At the top of a telescopic column's middle stage, one piece joins the lift nut to the stage's three uprights and carries the buffers that end the upward stroke. From the column's axis, the nut has a flange 86 across below, with six M6 screws on a 74 circle, and a 40 body that stands up through the piece; the uprights end 106 from the axis at 120° spacing, one of them toward −y, each with M5 threads at ±12, and three buffers 40 across with M8 studs stand at radius 82 on the same sides. An 8 mm coiled cable passes at x −55, anywhere from y −18 to +18, and the stage outside leaves 122 on the uprights' sides and 109 between them; the drive can push the buffers home with 4,500 N, or push the stage as hard onto its lower stops, which hold it by the uprights, and 80 pieces are made a year.

Everything here lies in one plane, so the piece is a flat plate, laser-cut from 12 mm 6061 and drilled in a jig. Its outline is a hexagon with faces at 116 and 91.8, which covers the uprights and stays inside the outer stage.

Each buffer takes 1,500 N, 39 outside the nut's flange, or 58.5 N m. The lower stops load it more: each upright then takes 1,500 N, 69 outside the circle of the nut's screws, or 103.5 N m. Beside the cable's slot, 25 mm of one buffer's width is left to carry this. At 12 thick that is 25 × 12²/6 = 600 mm³, so the stress is at most 173 MPa, against a yield of about 275 MPa.

The nut's body has a 41 hole, with 0.5 all round. Six 6.6 holes let its screws clamp the plate to the flange.

The cable gets a slot of 50 × 14 in place of a round hole, so that it can bend within the plate when the column is closed. The slot clears the nearest buffer by 1. M5 countersinks keep the upright's screws flush beside the buffers.

CAD program (build123d, mm):

```python
"""Middle head."""

from math import cos, radians, sin
from build123d import *

CLEAR = {3: 3.4, 4: 4.5, 5: 5.5, 6: 6.6, 8: 9, 10: 11}
SUNK_HEAD = {4: (9, 2.5), 5: (11.2, 3)}  # ISO 10642: head, key
APOTHEM, NARROW = (146, 116, 86), (92, 78, 66)  # narrow faces of the outer, middle and inner stage: distance from the axis, width
WIDE = [a / 2 + w / 2 * sin(radians(60)) for a, w in zip(APOTHEM, NARROW)]  # wide faces of the same stages: distance from the axis
NARROW_WALL = 4
SHIM_T = 1  # nominal shim between a stage's tube and its upright, here called carrier
HEAD_T = 12
CARRIER_T = 10
MIDDLE_NUT_D = 40
COIL_R = 55
COIL_LEAD = 18
UP = (0, 0, 1)
RIGHT = (1, 0, 0)
FAR = (0, 1, 0)
BELOW = (Align.CENTER, Align.CENTER, Align.MAX)
CUT = Mode.SUBTRACT


def grid(dx, dy, centre=(0, 0)):
    return [(centre[0] + x, centre[1] + y) for y in sorted({-dy / 2, dy / 2}) for x in sorted({-dx / 2, dx / 2})]


def ring(d, count, start=0, centre=(0, 0)):
    angles = [radians(start + 360 * k / count) for k in range(count)]
    return [(centre[0] + d / 2 * cos(a), centre[1] + d / 2 * sin(a)) for a in angles]


def at(point, way=UP, x_dir=None):
    """A place whose z points along way."""
    return Location(Plane(origin=point, z_dir=way, x_dir=x_dir or (FAR if way[0] else RIGHT)))


def on(z, points, way=UP):
    return [at((x, y, z), way) for x, y in points]


def each(frames, places):
    return [frame * place for frame in frames for place in places]


THIRDS = [Rot(0, 0, a) for a in (0, 120, 240)]
LIFT_BUFFERS = each(THIRDS, on(0, [(0, -82)]))
MIDDLE_NUT_HOLES = ring(74, 6, 30)


def carrier_ends(stage):
    return grid(24, 0, (0, -carrier_face(stage) - CARRIER_T / 2))


def shim_face(stage):
    return APOTHEM[stage] - NARROW_WALL - SHIM_T


def carrier_face(stage):
    return shim_face(stage) - CARRIER_T


def drilled(places, d, depth):
    with Locations(*places):
        Cylinder(d / 2, depth, align=BELOW, mode=CUT)


def countersunk(places, m, depth):
    drilled(places, CLEAR[m], depth)
    with Locations(*places):
        Cone(0, SUNK_HEAD[m][0] / 2, SUNK_HEAD[m][0] / 2, align=BELOW, mode=CUT)


def outline(points, radius=0, plane=Plane.XY):
    """A polygon with rounded corners."""
    turn = sum(a[0] * b[1] - a[1] * b[0] for a, b in zip(points, [*points[1:], points[0]]))
    with BuildSketch(plane) as sketch:
        Polygon(*(points if turn > 0 else points[::-1]), align=None)
        if radius:
            fillet(sketch.vertices(), radius)
    return sketch.sketch


def slots(centres, length, width, angle=0, plane=Plane.XY):
    with BuildSketch(plane) as sketch:
        with Locations(*centres):
            SlotOverall(length, width, rotation=angle)
    return sketch.sketch


def hexagon(stage, narrow=0, wide=0, radius=4, z=0):
    """A stage's outline, its narrow and its wide faces moved outward."""
    a = APOTHEM[stage] + narrow
    half = (WIDE[stage] + wide - a / 2) / sin(radians(60))
    return outline([(p.position.X, p.position.Y) for p in each(THIRDS, [Pos(-half, -a), Pos(half, -a)])], radius, Plane.XY.offset(z))


def coil_slot():
    """Lets the coiled trunk bend within the plate when the column is closed."""
    return slots([(-COIL_R, 0)], 2 * COIL_LEAD + 14, 14, 90)


with BuildPart() as plate:
    extrude(hexagon(1, radius=6), amount=HEAD_T)
    drilled(on(HEAD_T, [(0, 0)]), MIDDLE_NUT_D + 1, HEAD_T)
    extrude(coil_slot(), amount=HEAD_T, mode=CUT)
    drilled(on(HEAD_T, MIDDLE_NUT_HOLES), CLEAR[6], HEAD_T)
    drilled(each([Pos(0, 0, HEAD_T)], LIFT_BUFFERS), 8, HEAD_T)
    countersunk(each(THIRDS, on(HEAD_T, carrier_ends(1))), 5, HEAD_T)

result = plate.part
```
